Design the piece that ends a motor box on a tracked robot and gives the side plate something to screw to. Datum is the box's centre at axle height, x toward the wheel.

The box is a U-channel, 100 mm long and 124 mm high outside, open toward +x, with 7 mm outside radii at its closed side. The side plate has clearance holes for M5 x 10 screws at (±41, ±52), (0, ±52) and (-41, 0), and is 3 mm thick. It carries up to 580 N upright and 330 N outward at the wheel axle, which stands up to 179.5 mm along x.

The motor goes in from outside with its plate on: the plate is 84 mm high and passes between x = -31.4 and 47.6. The chain then runs toward +x, 2 mm behind this piece. The box is welded before the side plate goes on, and that plate comes off for service. 400 needed each year.

The motor's plate comes within 2.4 mm of the end toward the wheel, which leaves no room for an upright there. I make a C, open toward the wheel: 100 x 124 mm outside, with a gap 88 mm high that starts at x = -33. The motor plate then clears it by 1.6 mm at the back and 2 mm above and below. A 17 mm upright and two 18 mm arms remain, wide enough for the screws.

It is laser-cut from 5052-H32, which welds to the box. I choose 6 mm for the threads: that gives 7.5 turns of M5, where 3 mm sheet would give fewer than four. Shared over seven screws, the axle's upright load comes to about 370 N across the worst one. The outward push pulls the two nearest the wheel with about 330 x 220.5 / 82 / 2 = 440 N each.

The threads are drilled and tapped after welding, because the heat can pull an open C out of shape. The two corners at the closed side are rounded to 7 mm to follow the channel's bends.

The model, in CadQuery:

```python
"""Bridge frame."""

import cadquery as cq

SHEET = 3
THICK = 6
BEND_R = 4
HULL_H = 62
BRIDGE_LENGTH = 100
SIDE_SCREW_PITCH, SIDE_SCREW_H = 41, 52
SIDE_SCREWS = [(i * SIDE_SCREW_PITCH, j * SIDE_SCREW_H) for i in (-1, 0, 1) for j in (-1, 1)] + [(-SIDE_SCREW_PITCH, 0)]
FRAME_BAR, FRAME_GAP = 17, 88

opening = (
    cq.Workplane("XY")
    .box(BRIDGE_LENGTH, FRAME_GAP, THICK, centered=(True, True, False))
    .edges("|Z")
    .fillet(4)
    .translate((FRAME_BAR, 0, 0))
)

frame = (
    cq.Workplane("XY")
    .box(BRIDGE_LENGTH, 2 * HULL_H, THICK, centered=(True, True, False))
    .edges("|Z and <X")
    .fillet(BEND_R + SHEET)
    .cut(opening)
    .faces(">Z")
    .workplane(origin=(0, 0, 0))
    .pushPoints(SIDE_SCREWS)
    .hole(5)  # M5
)

result = frame
```
